Children read a small display through an opening in a toy controller's face, and will press on whatever covers it. The face is 1.5 mm thick; the opening is 31.8 mm long, 11.2 mm wide in the middle and 8.8 mm at its ends, with bowed long sides. Measured down from the face's inner side at the opening's centre, the display's glass begins at 3.7 mm and is 36 mm long, and the circuit board lies at 11.1 mm. On the long axis beyond the glass, a gap 3.4 mm wide between the key guides is free down to the board. The cover is laid in from inside before the board goes in. 100,000 are needed a year.

A thumb on the cover must not reach the glass, so the load has to go round the display to the board. Two legs do this. They stand 19.6 mm either side of the centre, which leaves 0.6 mm to the glass, and end 0.1 mm above the board. At 2.4 mm wide they pass between the key guides.

The arms that join the legs to the flange are 2.4 mm wide and, like the flange, 2.4 mm deep. A thumb that presses the middle with 50 N puts 25 N on each leg, 2.5 mm beyond the flange's edge. That would make 108 MPa in an arm 1.2 mm deep; polycarbonate yields at about 60 MPa. At 2.4 mm the stress is 27 MPa.

Deeper arms on a 1.2 mm flange would only move the weak place to the lens's end, 3.8 mm from the leg. If 5 mm of the flange's width carries the load there, a 1.2 mm flange sees 79 MPa, and a 2.4 mm one 20 MPa. Flange and arms clear the glass by 1.3 mm. Under the thumb the legs first close their 0.1 mm gap, then the middle sinks by about 0.7 mm, so 0.5 mm is left.

The lens itself follows the opening with 0.1 mm all round and is 1.5 mm thick, flush with the face. The 2.4 mm flange behind it is wider than the opening, so the lens cannot be pulled out. Face and board trap it without glue or screws.

Clear polycarbonate is chosen because it bends under a thumb where a brittle clear plastic might crack. It is injection moulded in two halves. Lens and flange together are 3.9 mm thick, and take about twice as long to cool as they would with a 1.2 mm flange. The gate is on the hidden flange, away from the part that is read through, and the legs taper so that they draw.

The part in FreeCAD (millimetres):

```python
"""Lens."""

import math

import FreeCAD as App
import Part
from FreeCAD import Vector

PLAY = 0.1  # gap round the lens in its opening, and between its legs and the board
PLATE = 3.2
DRAFT = 0.6
CASE_H = 11 * PLATE
CASE_WALL = 1.5
FLANGE = 1.2  # by which it is wider than the opening, on each side
FLANGE_DEPTH = 2.4  # of the arms too: at 1.2 they would yield under a thumb
LENS = (31.8, 11.2, 8.8)  # length, width in the middle, width at the ends
LENS_LEG = (2, 2.4)
LENS_LEG_X = 19.6
BOARD = (59.2, 88, 1.6)
BOARD_Z = 21
BOARD_TOP = BOARD_Z + BOARD[2]


def lens_outline(more=0):
    a, b, c = (size / 2 + more for size in LENS)
    edges = []
    for side in (-1, 1):
        start = Vector(side * a, side * c, 0)
        end = Vector(-side * a, side * c, 0)
        edges.append(Part.Arc(start, Vector(0, side * b, 0), end).toShape())
        edges.append(Part.LineSegment(end, Vector(-side * a, -side * c, 0)).toShape())
    return Part.Face(Part.Wire(edges))


def centred_box(length, width, height, z):
    return Part.makeBox(length, width, height, Vector(-length / 2, -width / 2, z))


def rectangle(x, z, length, width):
    a, b = length / 2, width / 2
    return Part.makePolygon([
        Vector(x - a, -b, z),
        Vector(x + a, -b, z),
        Vector(x + a, b, z),
        Vector(x - a, b, z),
        Vector(x - a, -b, z),
    ])


lens = lens_outline(-PLAY).extrude(Vector(0, 0, CASE_WALL))
flange = centred_box(LENS[0] + 2 * FLANGE, LENS[1] + 2 * FLANGE, FLANGE_DEPTH, -FLANGE_DEPTH)
arms = centred_box(2 * LENS_LEG_X + LENS_LEG[0], LENS_LEG[1], FLANGE_DEPTH, -FLANGE_DEPTH)

# legs stand on the board, either side of the display
leg_end = BOARD_TOP + PLAY + CASE_WALL - CASE_H
inset = (-FLANGE_DEPTH - leg_end) * math.tan(math.radians(2 * DRAFT))
legs = []
for x in (-LENS_LEG_X, LENS_LEG_X):
    root = rectangle(x, -FLANGE_DEPTH, *LENS_LEG)
    foot = rectangle(x, leg_end, LENS_LEG[0] - 2 * inset, LENS_LEG[1] - 2 * inset)
    legs.append(Part.makeLoft([root, foot], True, True))

result = lens.multiFuse([flange, arms] + legs).removeSplitter()
Part.show(result)
```
